Inlet-end cover of a screw compressor's rotor housing. It holds two bearings and fixes the unit to its drive plate. 1,500 a year; oil up to 110 °C. Millimetres (y,z) from the male axis, x from the housing face.

- Housing, x=0: M6 (−42,0), (−22,−62), (60,−52), (87,0), (63,40), (−18,40); 6 mm dowels (−31,−30), (75,−28).
- Bearings ending at x=20: NU204, 47×14, (0,0); NU202, 35×11, (45,0). Between them and the housing turn the shafts' necks, 26 and 20 mm thick.
- Seal cover, x=20: M5 (−18,−49), (5,−49), (36,−32), (66,−12), (57,21), (16,28), (−21,21), (−28,−12); 4 mm dowels (−30,5), (68,5).
- Drive plate, x=26: M8 (−62,10), (48,−74), (97,14).
- Upright M8 tension stud at x=12, y=−42, seat z=45.
- Oil enters at (−7,−46) through an M8 jet.
- Air enters at (22.5,24), 22 mm wide; lobe spaces fill from 25° to 240° round the male axis, mirrored at the female.
- Belt pull: 750 N down at x=49; rear bearing at x=−112.

The cover joins housing, bearings, seal and drive plate on three planes. Grey iron, sand cast and machined on both sides, gives those steps, the ribs and the stud's lug in one stiff piece.

- **Load:** the belt overhangs the drive bearing, whose middle is at x = 13 mm. It therefore carries 750 × 161 / 125 = 966 N, before gas forces.
- **Levels:** the flange is 14.5 mm thick. A land at 20 mm holds bearings and seal cover, and three pads at 26 mm meet the drive plate. Ribs tie the pads to the bearings.
- **Dowels:** for the housing's two dowels, one hole is reamed and the other is a slot pointing at it. The first locates, the second only stops turning, so small errors in spacing don't jam the cover.
- **Air:** curved pockets, 10 mm wide and 3 mm deep, feed the lobe spaces while they grow. They leave 3 mm of iron under the drive bearing's seat.
- **Oil:** grooves 3 mm wide lead from the jet's way to both bearings.

The part in CadQuery (millimetres):

```python
"""Bearing cover. Shuts the inlet end, holds its bearings, and bears on the drive plate with three pads.

Here the housing face lies at x = 52; y and z count from the male axis.
"""

import math
import cadquery as cq

X = cq.Vector(1, 0, 0)
Z = cq.Vector(0, 0, 1)


def at(point, way=Z):
    """A place whose z axis points along way."""
    return cq.Location(cq.Plane(point, normal=way))


def facing(way, x, spots):
    """Seats at (y, z) on a face across x."""
    return [at((x, y, z), way) for y, z in spots]


M5 = (5, 0.8)  # diameter, pitch
M8 = (8, 1.25)
CORE = {M5: 4.2, M8: 6.8}  # tap drills
CLEAR = {6: 6.6}
POINT = math.tan(math.radians(20)) / 2  # height of a 140 degree drill point, in diameters
DRAFT = 1.5
CAST_R = 2
SAND_STOCK = 2.5


# one tool's share of a drilling: diameter, depth, height of the tip; a drilling is its seats, then its steps
def drill(d, depth):
    return d, depth, d * POINT


def counterbore(d, depth):
    return d, depth, 0


def countersink(d, depth=0):
    return d, depth, d / 2


def bored(d, depth):
    return (d, depth, 0), countersink(d + 1)


def reamed(d, depth):
    return drill(round(d - 0.2, 1), depth + 1), countersink(d + 0.8), (d, depth, 0)


def port(size, depth):
    """A tapped hole with a chamfered mouth; it is drilled two pitches deeper."""
    return drill(CORE[size], depth + math.ceil(2 * size[1])), countersink(size[0] + 0.5), (size[0], depth, 0)


WIDTH = 600
SIDE = WIDTH / 2
PLATE_X = 78
ROTOR_GAP = 45
FACE_X = 52
BOSS_R = 10
COVER_X = 72
NU204 = (20, 47, 14)
NU202 = (15, 35, 11)
MALE_NECK = 26
FEMALE_NECK = 20
COVER_BOLTS = [(-42, 0), (-22, -62), (60, -52), (87, 0), (63, 40), (-18, 40)]
COVER_PINS, DOWEL, DOWEL_IN = [(-31, -30), (75, -28)], (6, 20), 11
EAR_BOLTS = [(-18, -49), (5, -49)]  # on both sides of the oil way
SEAL_BOLTS = [*EAR_BOLTS, (36, -32), (66, -12), (57, 21), (16, 28), (-21, 21), (-28, -12)]  # all round bearings, oil way and grooves
SEAL_RIM = [(0, 0, 36.5), *((*bolt, 6.5) for bolt in EAR_BOLTS), (ROTOR_GAP, 0, 30.5)]
SEAL_PINS, SEAL_DOWEL, SEAL_DOWEL_IN = [(-30, 5), (68, 5)], (4, 10), 5.5  # centre the seal on the drive bearing
DOWEL_SLOT = (1, 0.02)  # each cover takes its first dowel in a reamed hole and its second in a slot: room along their line, and across it
COVER_PIN_DEPTH = DOWEL[1] - DOWEL_IN + 0.3
CLAMP_BOLTS = [(-62, 10), (48, -74), (97, 14)]
TENSION_AT = (64, -42)
TENSION_LUG = 45
GALLERY_AT = (-7, -46)
ROTOR_SPOTS = [(0, 0), (ROTOR_GAP, 0)]
COVER_FLANGE_X, PAD_R, LAND_OVER = COVER_X - 5.5, 11, 5  # the land is milled so far past the seal cover
INLET_LEAD = (ROTOR_GAP / 2, 24, 11)  # from the inlet bore to the axial port: y, z, radius
PORT_R, PORT_W, PORT_DEPTH, PORT_START, PORT_SWEEP = 23, 10, 3, 25, 215  # the axial inlet port is open while the lobe spaces grow
OIL_GROOVE, OIL_GROOVE_ENDS = (3, 1.5), [(-5, -20), (ROTOR_GAP - 4, -14)]
JET_L = 6
COUNTERBORE = (11, 7)
COVER_HOLES = {
    **{f"{name} bearing seat": (facing(X, COVER_X, [spot]), *bored(*size[1:]), counterbore(neck + 4, COVER_X - FACE_X + 0.5))
       for name, spot, size, neck in zip(("drive", "idler"), ROTOR_SPOTS, (NU204, NU202), (MALE_NECK, FEMALE_NECK))},
    "cover screws": (facing(X, COVER_X, COVER_BOLTS), counterbore(*COUNTERBORE), drill(CLEAR[6], COVER_X - FACE_X + 0.5)),
    "clamp threads": (facing(X, PLATE_X, CLAMP_BOLTS), *port(M8, 18)),
    "seal cover screws": (facing(X, COVER_X, SEAL_BOLTS), *port(M5, 11)),
    "seal cover dowels": (facing(X, COVER_X, SEAL_PINS), *reamed(SEAL_DOWEL[0], SEAL_DOWEL_IN)),
    "dowel": (facing(-X, FACE_X, COVER_PINS[:1]), *reamed(DOWEL[0], COVER_PIN_DEPTH)),
    "oil way": (facing(-X, FACE_X, [GALLERY_AT]), *port(M8, JET_L + 3), drill(OIL_GROOVE[0] - 0.5, COVER_X - FACE_X)),
    "tension thread": ([at((*TENSION_AT, TENSION_LUG))], *port(M8, 24)),
}


def hull(x, circles):
    """The taut outline round circles (y, z, radius), listed anticlockwise, on a plane across x."""
    tangents = []
    for (u0, v0, r0), (u1, v1, r1) in zip(circles, [*circles[1:], circles[0]]):
        a = math.atan2(v1 - v0, u1 - u0) - math.acos((r0 - r1) / math.hypot(u1 - u0, v1 - v0))
        tangents.append([(u + r * math.cos(a), v + r * math.sin(a)) for u, v, r in ((u0, v0, r0), (u1, v1, r1))])
    path = cq.Workplane("YZ", origin=(x, 0, 0)).moveTo(*tangents[0][0])
    for ends, following in zip(tangents, [*tangents[1:], tangents[0]]):
        path = path.lineTo(*ends[1]).tangentArcPoint(following[0], relative=False)
    return path.close()


def block(xs, ys, zs):
    """A box between pairs of coordinates."""
    return cq.Workplane("XY", origin=(xs[0], ys[0], zs[0])).box(
        xs[1] - xs[0], ys[1] - ys[0], zs[1] - zs[0], centered=False)


def drillings(body, table):
    for seats, *steps in table.values():
        cutter = cq.Workplane("XZ")
        for d, depth, tip in steps:
            cutter = cutter.union(
                cq.Workplane("XZ")
                .polyline([(0, SAND_STOCK), (d / 2, SAND_STOCK), (d / 2, -depth), (0, -depth - tip)])
                .close()
                .revolve(360, (0, 0, 0), (0, 1, 0))
            )
        for seat in seats:
            body = body.cut(cq.Workplane(obj=cutter.val().moved(seat)))
    return body


def blend(body, feature, radius=CAST_R):
    """Joins a feature to the body and fillets the seam between them."""
    def on_seam(edge):
        middle = cq.Vertex.makeVertex(*edge.positionAt(0.5).toTuple())
        return all(middle.distance(shape.val()) < 1e-3 for shape in (body, feature))

    return body.union(feature).edges().filter(on_seam).fillet(radius)


def port_slot(spot, start):
    """One arc of the axial inlet port, with round ends."""
    def polar(r, angle):
        a = math.radians(angle)
        return spot[0] + r * math.cos(a), spot[1] + r * math.sin(a)

    inner, outer = PORT_R - PORT_W / 2, PORT_R + PORT_W / 2
    middle, end = start + PORT_SWEEP / 2, start + PORT_SWEEP
    return (
        cq.Workplane("YZ", origin=(FACE_X, 0, 0))
        .moveTo(*polar(outer, start))
        .threePointArc(polar(outer, middle), polar(outer, end))
        .tangentArcPoint(polar(inner, end), relative=False)
        .threePointArc(polar(inner, middle), polar(inner, start))
        .tangentArcPoint(polar(outer, start), relative=False)
        .close()
        .extrude(PORT_DEPTH)
    )


def cover_casting():
    """A flange with a raised land for the bearings, ribs out to three pads, and the lug for the tension stud."""
    back, middle, lug = FACE_X - SAND_STOCK, (ROTOR_GAP / 2, -5), TENSION_AT[1]
    left, low, right = ((*bolt, PAD_R + 3) for bolt in CLAMP_BOLTS)
    corners = [(*bolt, BOSS_R) for bolt in (COVER_BOLTS[1], COVER_BOLTS[4], (lug - 3, COVER_BOLTS[5][1]))]
    body = block((back, COVER_FLANGE_X), (-SIDE / 2, SIDE / 2), (-SIDE / 2, SIDE / 2))
    body = blend(body, seal_outline(back, 1.5).extrude(COVER_X + SAND_STOCK - back, taper=DRAFT), 3)
    for y, z in CLAMP_BOLTS:
        top = PLATE_X + SAND_STOCK
        pad = (
            cq.Workplane("XZ", origin=(0, y, z))
            .polyline([(back + 1, 0), (back + 1, PAD_R + 0.8), (top, PAD_R - 0.5), (top, 0)])
            .close()
            .revolve(360, (0, 0, 0), (1, 0, 0))
        )
        body = blend(body, pad)
    ribs = [[(*bolt, 4), (*middle, 5)] for bolt in CLAMP_BOLTS]
    ribs.append([(lug - 1, 25, 8), (lug + 1, 25, 8), (lug + 1, 62, 8), (lug - 1, 62, 8)])
    for circles in ribs:
        rib = hull(back, circles).extrude(COVER_X - 1 - back, taper=DRAFT)
        body = blend(body, rib.faces(">X").edges().fillet(2.5))
    rim = hull(back, [left, corners[0], low, right, *corners[1:]])
    return body.intersect(rim.extrude(2 * (PLATE_X - back), taper=DRAFT))


def dowel_slot(x, pins, d):
    """The slot for the second of two dowels; it points at the first."""
    (y0, z0), (y1, z1) = pins
    length, width = (d + room for room in DOWEL_SLOT)
    return cq.Workplane("YZ", origin=(x, y1, z1)).slot2D(length, width, math.degrees(math.atan2(z1 - z0, y1 - y0)))


def seal_outline(x, more=0):
    return hull(x, [(y, z, r + more) for y, z, r in SEAL_RIM])


part = cover_casting()
part = part.cut(seal_outline(COVER_X, LAND_OVER).extrude(SAND_STOCK))
part = part.intersect(block((FACE_X, PLATE_X), (-SIDE, SIDE), (-SIDE, SIDE)))
part = part.cut(block((FACE_X, PLATE_X), (-SIDE, TENSION_AT[1] + 18), (TENSION_LUG, 2 * TENSION_LUG)))
part = drillings(part, COVER_HOLES)
part = part.cut(dowel_slot(FACE_X, COVER_PINS, DOWEL[0]).extrude(COVER_PIN_DEPTH))
for spot, start in zip(ROTOR_SPOTS, (PORT_START, 180 - PORT_START - PORT_SWEEP)):
    part = part.cut(port_slot(spot, start))
part = part.cut(cq.Workplane("YZ", origin=(FACE_X, *INLET_LEAD[:2])).circle(INLET_LEAD[2]).extrude(PORT_DEPTH))
for goal in OIL_GROOVE_ENDS:  # oil for bearings and seal
    groove = hull(COVER_X, [(*spot, OIL_GROOVE[0] / 2) for spot in (GALLERY_AT, goal)])
    part = part.cut(groove.extrude(-OIL_GROOVE[1]))

result = part
```
